Inside a ball screw nut, this insert takes 3.5 mm balls out of one turn of the groove, lifts them over the screw's 39 mm crest and returns them one 5 mm lead back, on a ball circle of 40. It stays for good in a blind pocket that is open to the nut's 40.7 bore: a cylinder of 22 diameter and 9.6 width, its axis parallel to the screw's and 13.5 from it. The nut's groove, an arch of radius 1.82, runs on unused for 60° past the insert's middle on both sides, and is eased to a radius of 1.87 at 26° from the middle where balls enter and leave. Balls pass at about 1.5 m/s in oil and grease, pushed only by those behind, and 18,000 inserts are needed a year.

Nothing here carries thrust, but the channel must meet the groove without a step. At this number I mould it, in glass-filled polyamide for stiffness and a steady shape.

The body is 0.05 smaller than the pocket all round, for the epoxy that holds it. The channel has the run-in's radius of 1.87 and follows a smooth S, no steeper than about 23°. It lifts the ball's centre by 1.3, which takes the ball 0.05 clear of the crest. It is open toward the axis, so the core forms it and draws straight out.

Two arms, 33 across their ends, lie in the unused groove with 0.03 of play. They line the channel up and stop balls from straying past. The inner face stands at a radius of 19.8, 0.3 off the crest. A flat on the back leaves 0.6 to the pocket for the gate mark.

The part in build123d (millimetres):

```python
"""Deflector."""

from math import asin, cos, degrees, pi, radians, sin
from build123d import *

PITCH_R = 20
LEAD = 5
BALL_D = 3.5
ARCH_R, CONTACT, BALL_PLAY, MOUTH_ANGLE = 1.82, 45, 0.005, 55  # gothic arch
ARCH_SHIFT = (ARCH_R - BALL_D / 2 - BALL_PLAY) * sin(radians(CONTACT))
STAGGER, RETURN_SPAN, LIFT, CHANNEL_R = 120, 46, 1.3, 1.87
POCKET_AT, POCKET_R, POCKET_W, BOND = 13.5, 11, 9.6, 0.05
DEFLECTOR_R, DEFLECTOR_BACK, DEFLECTOR_L, ARMS_L, ARM_PLAY = 19.8, 23.9, 20.2, 33, 0.03


def polar(r, angle, z=0):
    return Vector(r * cos(radians(angle)), r * sin(radians(angle)), z)


def screwed(angle):
    """A move along the helix."""
    return Pos(0, 0, LEAD * angle / 360) * Rot(0, 0, angle)


def groove_z(angle):
    return LEAD * (angle / 360 - 0.5)


def track(angle, lift=LIFT):
    """A ball's centre: along the helix, then over the screw's crest and one lead back."""
    angle = (angle + 180) % 360 - 180
    t = min(max(angle / RETURN_SPAN + 0.5, 0), 1)
    return polar(PITCH_R + lift * (1 - cos(pi * t) ** 4), angle, groove_z(angle) + LEAD * cos(pi * t / 2) ** 2)


def arch_point(angle, play=0):
    """A point on the raceway's upper flank, as radius and height."""
    return Vector(PITCH_R - ARCH_SHIFT, -ARCH_SHIFT) + polar(ARCH_R - play, angle)


def groove(start, span, play=0):
    """A length of the raceway: two arcs, which run out straight toward the bore."""
    apex, shoulder = arch_point(degrees(asin(ARCH_SHIFT / (ARCH_R - play))), play), arch_point(90 - MOUTH_ANGLE / 2, play)
    with BuildPart() as swept:
        with BuildSketch(Plane.XZ):
            with BuildLine():
                arc = RadiusArc(apex, shoulder, play - ARCH_R)
                flank = PolarLine(shoulder, BALL_D / 2 - 0.2, direction=arc % 1)
                mirror([arc, flank], Plane.XZ)
                Line(flank @ 1, ((flank @ 1).X, -(flank @ 1).Y))
            make_face()
        sweep(path=Edge.make_helix(LEAD, LEAD * span / 360, PITCH_R), is_frenet=True)
    return Pos(0, 0, groove_z(0)) * screwed(start) * swept.part


def return_channel():
    """A U-section along the S of the track, open toward the axis and running out at both ends."""
    sections = []
    for angle in range(-36, 37, 3):
        way = track(angle + 0.1) - track(angle - 0.1)
        plane = Plane(track(angle), x_dir=Vector(1, 0).cross(way), z_dir=way)  # y points into the deflector
        with BuildSketch(plane) as section:
            with BuildLine():
                floor = CenterArc((0, 0), CHANNEL_R, 3, 174)
                Polyline(floor @ 1, floor @ 1 + (floor % 1) * BALL_D, floor @ 0 - (floor % 0) * BALL_D, floor @ 0)
            make_face()
        sections.append(section.sketch.face().outer_wire())
    return Solid.make_loft(sections)


def crescent():
    """The deflector's body: it fits the pocket, with blunt tips and a flat on its back that leaves room for the gate mark."""
    with BuildPart() as body:
        with Locations((POCKET_AT, 0)):
            Cylinder(POCKET_R - BOND, POCKET_W - 2 * BOND)
        Box(2 * DEFLECTOR_BACK, DEFLECTOR_L, POCKET_W, mode=Mode.INTERSECT)
    return body.part


with BuildPart() as deflector:
    add(crescent())
    # an arm at each end seats in the idle groove: it lines the channel up with the raceway, and keeps stray balls out
    for start in (-STAGGER / 2, 360):
        add(groove(start, STAGGER / 2, ARM_PLAY))
    Box(2 * DEFLECTOR_BACK, ARMS_L, POCKET_W - 2 * BOND, mode=Mode.INTERSECT)
    Hole(DEFLECTOR_R)
    add(return_channel(), mode=Mode.SUBTRACT)

result = deflector.part
```
